A slit brake collar closes on a ram when two rollers squeeze its ears together. Each ear needs a hard running surface for its roller, which this pin provides. Two per table, 600 a year.

Datum: the ear's outer face. The ear is 6.5 mm thick and 14 mm high, of tempered steel, with an 8 mm hole through it and the collar's slit behind. A shim, 0.5 mm nominal, goes under the pin to set the squeeze.

The roller is 19 mm in diameter and 11 mm wide. Its nearest surface passes 2.8 mm outside the ear's face and must push the ear in by 0.7 mm at the middle of the pin. It arrives from below, where at rest its axis passes 15 mm from the pin's axis and it must touch nothing. The force rises to about 3.4 kN. The roller should climb on without a bump, and stay once it has passed the middle. Lightly greased.

The sizes follow from the squeeze. With the 0.5 mm shim, a head 3 mm high stands 3.5 mm off the ear, 0.7 mm into the roller's path.

The face is a crown of 100 mm radius on a 24 mm head. It falls 12² / 200 = 0.72 mm from crest to rim, so the roller reaches the rim with almost no interference and the force builds up smoothly. Past the crest the same slope keeps the roller from coming back by itself. The head's 12 mm radius also stays clear of the resting roller.

A small crowned contact under 3.4 kN needs a very hard surface: 100Cr6, turned, hardened to 60 HRC and ground on crown and shank.

The 8.03 mm shank is a light press fit. It is 6 mm long, so with the shim it goes 5.5 mm into the ear and ends 1 mm short of the slit.

The model, in OpenSCAD:

```openscad
/* Cam pin. A crowned button on each ear. The rollers ride over its crest and stay beyond it until they are driven back.
z = 0 is the head's underside, which lies on the shim, 0.5 mm outside the ear's face; the crown points to +z. */

$fn = 96;

CAM_D = 24;
CAM_H = 3;
CAM_CROWN = 100;
CAM_SHANK_D = 8;
CAM_SHANK_L = 6;
LIGHT = 0.03;
BREAK = 0.5;
CAM_FIT = CAM_SHANK_D + LIGHT;
CROWN_STEPS = 24;

// height of the crown at radius r
function crown_z(r) = CAM_H - CAM_CROWN + sqrt(pow(CAM_CROWN, 2) - pow(r, 2));

module pin() {
    rotate_extrude()
        polygon(concat(
            [
                [0, -CAM_SHANK_L],
                [CAM_FIT / 2 - BREAK, -CAM_SHANK_L],
                [CAM_FIT / 2, BREAK - CAM_SHANK_L],
                [CAM_FIT / 2, 0],
                [CAM_D / 2, 0]
            ],
            [
                for (i = [CROWN_STEPS : -1 : 0])
                    let (r = CAM_D / 2 * i / CROWN_STEPS)
                    [r, crown_z(r)]
            ]
        ));
}

pin();
```
